This is the fixed top skin of a combat robot, one a year, and everything is measured from the robot's centre. It lies 109.7 mm above the axles, on the top edges of walls whose outer faces are at ±423 mm lengthwise and ±413 mm across. Four tyres, 300 mm in diameter and 90 mm wide, come up through it at ±202.6 and ±332.9 mm; they are inflated from their inboard side. A removable lid of 784 × 460 mm lies on top and must uncover the electrics between two steel rails, whose flanges are at 196 to 228 mm each side. Six lid screws, M6, go into the rails at 0 and ±372 mm, ±210 mm across; the lid needs four more between them. Edge angles clamp the rim, with M4 screws at 0, ±190, ±320 and ±396 mm, ±402 mm across, and 4 mm rivets at ±412 mm, ±105, ±310 and ±365 mm across. An aerial with an 8 mm insulating bush stands at −388, −282 mm.

Most of this sheet is openings, so it is laser-cut in one go from 2.28 mm 5052-H32 and then painted.

At deck height a tyre is about 205 mm long. Slots of 240 mm leave nearly 18 mm at each end. Across, they run from 255 to 386 mm: 8 mm outside the tyre, and 33 mm inside it, where an air line passes to the valve.

The middle opening is 772 × 380 mm, so the lid overlaps it by 6 mm at the ends and 40 mm along the sides. The six rail screws pass through 6.6 mm holes. For the other four, ears 22 mm wide reach into the opening at ±204 mm, each with an 8.7 mm hole for a pressed-in M6 nut at 150 mm from the centre line.

Holes of 4.5 mm along the rim give the angles' screws and rivets some play. The aerial's hole is 8.3 mm.

The model, in CadQuery:

```python
"""Deck. z = 0 is its underside, 109.7 mm above the robot's centre; x points to the robot's front, y to its left."""

import math
import cadquery as cq

SHEET_T = 2.28
TRIM_T = 2
CLEAR = {4: 4.5, 5: 5.5, 6: 6.6, 8: 9, 10: 11}  # clearance holes for screws
CLINCH_HOLE = {4: 5.4, 6: 8.7}
LENGTH = 850
WIDTH = 830
SKIN_X = LENGTH / 2 - TRIM_T
SKIN_Y = WIDTH / 2 - TRIM_T
RIVET_IN = 13  # screw and rivet rows, from the outer faces of the edge angles
ROW_X = LENGTH / 2 - RIVET_IN
ROW_Y = WIDTH / 2 - RIVET_IN
EDGE_SCREWS = (-320, -190, 0, 190, 320)  # with its M4 screws out, a side wall comes off with its edge angles, for chains and wheels
CROSS_RIVETS = (-365, -310, -105, 105, 310, 365)
CAP_X = 396
SLOT_L, SLOT_IN, SLOT_OUT = 240, 255, 386  # tyre slots
HATCH_X, HATCH_Y, EAR_W = 386, 190, 22  # the opening in the deck, with four ears for the lid
EAR_SCREW = (204, 150)
FLANGE_SCREW_Y, LID_SCREWS_X = 210, (-372, 0, 372)
CHAIN_PITCH = 12.7
CHAIN_LINKS = 50
TEETH = 18
CENTRES = (CHAIN_LINKS - TEETH) * CHAIN_PITCH / 2
OUTPUT_Z = -16  # the gearmotors' output shafts
AXLE_X = math.sqrt(CENTRES**2 - OUTPUT_Z**2)
AERIAL_AT = (-388, -282)
AERIAL_BUSH = (14, 8, 2)
BOTH = (1, -1)


def mirrored(*points):
    """Each point with its images in the other three quarters."""
    return list(dict.fromkeys((a * x, b * y) for x, y in points for a in BOTH for b in BOTH))


def deck_outline():
    """The sheet with its tyre slots, and the holes along its edges."""
    tyre_slots = (
        cq.Workplane("XY")
        .pushPoints(mirrored((AXLE_X, (SLOT_IN + SLOT_OUT) / 2)))
        .rect(SLOT_L, SLOT_OUT - SLOT_IN)
        .extrude(SHEET_T)
        .edges("|Z")
        .fillet(4)
    )
    return (
        cq.Workplane("XY")
        .rect(2 * SKIN_X, 2 * SKIN_Y)
        .extrude(SHEET_T)
        .cut(tyre_slots)
        .pushPoints(mirrored(*[(x, ROW_Y) for x in (*EDGE_SCREWS, CAP_X)], *[(ROW_X, y) for y in CROSS_RIVETS]))
        .circle(CLEAR[4] / 2)
        .cutBlind(SHEET_T)
    )


RAIL_LID_SCREWS = [(x, s * FLANGE_SCREW_Y) for s in BOTH for x in LID_SCREWS_X]
EAR_LID_SCREWS = mirrored(EAR_SCREW)

hatch = cq.Workplane("XY").rect(2 * HATCH_X, 2 * HATCH_Y).extrude(SHEET_T).edges("|Z").fillet(10)
ears = (
    cq.Workplane("XY")
    .pushPoints(mirrored((EAR_SCREW[0], HATCH_Y)))
    .slot2D(2 * (HATCH_Y - EAR_SCREW[1]) + EAR_W, EAR_W, 90)
    .extrude(SHEET_T)
)

deck = (
    deck_outline()
    .cut(hatch)
    .union(ears)
    .pushPoints(RAIL_LID_SCREWS)
    .circle(CLEAR[6] / 2)
    .cutBlind(SHEET_T)
    .pushPoints([AERIAL_AT])
    .circle(AERIAL_BUSH[1] / 2 + 0.15)
    .cutBlind(SHEET_T)
    .pushPoints(EAR_LID_SCREWS)
    .circle(CLINCH_HOLE[6] / 2)
    .cutBlind(SHEET_T)
)

result = deck
```
